Under the hub of an indoor research drone hangs a flat carrier for the battery and the instruments. From its centre, with x forward, it hangs on four M3 posts at 76 x 52 mm (x by y). The pack lies below it along x: 110 x 40 x 36 mm, 350 g, held by two hook-and-loop straps 20 mm wide and 1.5 mm thick, and it must slide out lengthwise. The 0.3 kg instrument package hangs on its own posts from four M3 holes at 60 x 64 mm. When the safety line catches the drone, pack and instruments together pull down with 60 N. Ten a year are wanted.

The job is a light plate in bending. I use 2 mm phenolic laminate, routed and drilled from sheet, 100 x 76 mm with 8 mm corners.

Four slots, 24 x 4 mm, let the straps pass round the pack and over the plate. They lie 18 mm either side of the centre and 43 mm apart across it, so each strap runs straight up the pack's flank. The slots' straight part is 20 mm, the strap's width.

Three windows of 22 x 26 mm take out weight and leave 8 mm bars between them. The weakest section, through a window and two slots, keeps 42 mm of width. With all 60 N at the straps, 30 N x 20 mm / 28 mm³ gives 21 MPa, about a fifth of what the laminate bears.

The instrument holes lie 12 mm outside the pack's flanks, so posts there leave it free to slide out. Their edges keep 4.3 mm of material.

CAD program (CadQuery, mm):

```python
"""Battery tray."""

import cadquery as cq

M3_CLEAR = 3.4
PLATE_T = 2  # the sheet's thickness
POST_PITCH = (76, 52)
WINDOW_CORNER = 4
TRAY, TRAY_CORNER = (100, 76), 8
PAYLOAD_PITCH = (60, 64)
TRAY_WINDOW, TRAY_WINDOWS = (22, 26), (-30, 0, 30)
STRAP_SLOT = (24, 4)
STRAP_X = 18
BATTERY = (110, 40, 36)


def grid(pitch_x, pitch_y):
    return [(sx * pitch_x / 2, sy * pitch_y / 2) for sx, sy in ((1, 1), (-1, 1), (-1, -1), (1, -1))]


POSTS = grid(*POST_PITCH)
PAYLOAD_HOLES = grid(*PAYLOAD_PITCH)
STRAP_SLOTS = grid(2 * STRAP_X, BATTERY[1] + STRAP_SLOT[1] - 1)

windows = (
    cq.Workplane("XY")
    .pushPoints([(x, 0) for x in TRAY_WINDOWS])
    .rect(*TRAY_WINDOW)
    .extrude(PLATE_T)
    .edges("|Z")
    .fillet(WINDOW_CORNER)
)

result = (
    cq.Workplane("XY")
    .rect(*TRAY)
    .extrude(PLATE_T)
    .edges("|Z")
    .fillet(TRAY_CORNER)
    .cut(windows)
    .faces(">Z")
    .workplane(origin=(0, 0, PLATE_T))
    .pushPoints(STRAP_SLOTS)
    .slot2D(*STRAP_SLOT)
    .cutThruAll()
    .faces(">Z")
    .workplane(origin=(0, 0, PLATE_T))
    .pushPoints(POSTS + PAYLOAD_HOLES)
    .hole(M3_CLEAR)
)
```
